Eighteen rollers, 3 mm thick and 5 mm long, must move up and down their ramps together in a bicycle hub's freewheel, and must not fall out when the gear unit is taken from its shell; this part sees to both. Taking the top of a supporting snap ring (61.8 mm outside) as zero, the rollers stand every 20 degrees from 2.45 to 7.45 mm, with their centres at most 31.95 mm from the axis. The cage turns on a 60.2 mm skirt, outside ribs 64.8 mm across and inside the shell's 66.6 mm bore. A spring's 1 mm tail points down, 31.6 mm from the axis and, seen from above, 1.7 degrees clockwise of a roller's middle, and turns it. It works in grease, and 200,000 are made a year.

Only 0.9 mm lies between the ribs and the shell, so the wall has to be sheet. I take 0.35 mm steel DC01 at 66 mm outside: 0.25 mm is free inside and 0.3 outside. The volume pays for tools that draw a cup, trim it and pierce it. The bend has an inner radius of 0.7 mm, two thicknesses, so the draw does not tear.

The floor stays as an inward flange with a 60.5 mm hole, which guides the cage on the skirt with 0.3 mm of play and rests on the snap ring. A 1.2 mm hole in it takes the spring's tail.

The 18 windows are 2.8 mm wide and 5.4 high. A 3 mm roller looks through but cannot pass. A 1.2 mm slot runs from each window to the upper rim. The window edges push the rollers, so the cup is carbonitrided against wear and then zinc plated.

CAD program (CadQuery, mm):

```python
"""Large cage. The top of the snap ring, the brief's zero, is at z = 14.65 here; up is the same."""

import cadquery as cq

skirt_d = 60.2
rollers = 18
band_d, band_z, band_top, band_t, band_r, band_play = 66, 14.8, 23.5, 0.35, 0.7, 0.3  # the large cage
band_window_w, band_window_h, band_window_z, band_notch_w = 2.8, 5.4, 19.6, 1.2
large_spring_wire, large_spring_d, large_spring_start, large_spring_wrap = 1, 63.2, 116, 300
spring_play, spring_knee = 0.2, 1.25  # the knee's radius in wire diameters
tail_z = 14


part = (
    cq.Workplane("XY", origin=(0, 0, band_z))
    .circle(band_d / 2)
    .extrude(band_top - band_z)
    .faces("<Z")
    .edges()
    .fillet(band_r + band_t)
    .faces(">Z")
    .shell(-band_t)
)
skirt = cq.Workplane("XY", origin=(0, 0, band_z)).circle((skirt_d + band_play) / 2).extrude(band_t)
part = part.cut(skirt)

window_plane = cq.Workplane("XY", origin=(band_d / 2 - band_t, 0, band_window_z))
window = window_plane.box(6 * band_t, band_window_w, band_window_h).union(
    window_plane.box(6 * band_t, band_notch_w, band_top - band_z, centered=(True, True, False), combine=False)
)
for turn in range(0, 360, 360 // rollers):
    part = part.cut(window.rotate((0, 0, 0), (0, 0, 1), turn))

# The tip of the tail, one knee beyond the hoop's end.
tail = (
    cq.Workplane("XY", origin=(0, 0, tail_z))
    .center(large_spring_d / 2, spring_knee * large_spring_wire)
    .circle((large_spring_wire + spring_play) / 2)
    .extrude(band_top - tail_z)
    .rotate((0, 0, 0), (0, 0, 1), large_spring_start + large_spring_wrap)
)
part = part.cut(tail)

result = part
```
